- Guides the top of a leg's middle tube inside its upper tube, and stops it from being pulled out. Two of these serve each leg, one on each side.
- Middle tube, six-sided: 20 mm wide, 19.5 mm deep, 1 mm wall, with a flat back, two bevels, two flat sides and a curved front.
- It has a 4 mm hole in each flat side, 12 mm below its top.
- The upper tube's inside has the same shape, 1 mm larger all round.
- At full length this part meets the upper edge of a 0.8 mm lining, which lies against the upper tube's back and bevels.
- Loads: about 300 N sideways when the stand is leaned on; a sharp pull by hand at the stop.
- Slides wet, with some grit, and without grease.
- 300,000 a year.

Only 1 mm is free between the tubes, so this is a shell 0.8 mm thick, which leaves 0.2 mm to slide. Plain PA6 runs well on anodised aluminium and moulds cheaply in such numbers.

The shell is 20 mm long and wraps one side of the tube: part of the curved front, the flat side and the bevel. It leaves the back free. A single closed sleeve could not carry inward pips over the tube's end without being forced. Since the shell is the same above and below its middle, one moulding turned over fits the other side.

A 3.8 mm pip enters the tube's 4 mm hole and ends flush with the inside wall, clear of the next tube. Once the upper tube is over it, the pip cannot leave.

At the stop, shell and lining overlap by 0.6 mm on the bevels. The sideways load puts a little over 2 MPa on each bevel.

The model, in CadQuery:

```python
"""Middle shim."""

from math import radians, sqrt, tan
import cadquery as cq

PLAY = 0.2
LEG_W, LEG_BACK, LEG_KNEE, LEG_BEVEL, LEG_CORNER = 24, 11.5, 4, 30, 1.5
FACE_R = 16.5
FACE_X = -4.5
TUBE_WALL, STEP = 1, 2  # each stage lies one step inside the last
SHIM_L = 20
SHIM_EDGE = 3
PIP_D = 4


def section(inset, length, corner=LEG_CORNER):
    """A bar of the six-sided leg profile, that far inside the upper tube's."""
    half, back, r = LEG_W / 2 - inset, LEG_BACK - inset, FACE_R - inset
    knee = LEG_KNEE - inset * tan(radians(LEG_BEVEL / 2))
    shoulder, flat = FACE_X + sqrt(r**2 - half**2), half - (back - knee) * tan(radians(LEG_BEVEL))
    points = [(shoulder, half), (-knee, half), (-back, flat)]
    return (
        cq.Workplane("XY")
        .polyline(points + [(x, -y) for x, y in reversed(points)])
        .threePointArc((FACE_X + r, 0), (shoulder, half))
        .close()
        .extrude(length / 2, both=True)
        .edges("|Z")
        .fillet(corner)
    )


def sleeve(inset, length):
    """A thin lining for the gap between two tubes."""
    thick = STEP - TUBE_WALL - PLAY
    return section(inset, length, LEG_CORNER + thick).cut(section(inset + thick, length))


def make_shim(stage):
    # Half a guide on the top of an inner tube, and its stop against pulling out
    half = LEG_W / 2 - stage * STEP
    lining = sleeve(stage * STEP - (STEP - TUBE_WALL - PLAY), SHIM_L)
    keep = cq.Workplane("XY", origin=(stage * STEP - LEG_BACK + 0.4, SHIM_EDGE, 0)).box(
        LEG_W, LEG_W, SHIM_L, centered=(False, False, True)
    )
    pip = (
        cq.Workplane("XZ", origin=(0, half + 0.3, 0))
        .circle((PIP_D - PLAY) / 2)
        .extrude(TUBE_WALL + 0.3)
    )
    return lining.intersect(keep).union(pip)


result = make_shim(1)
```
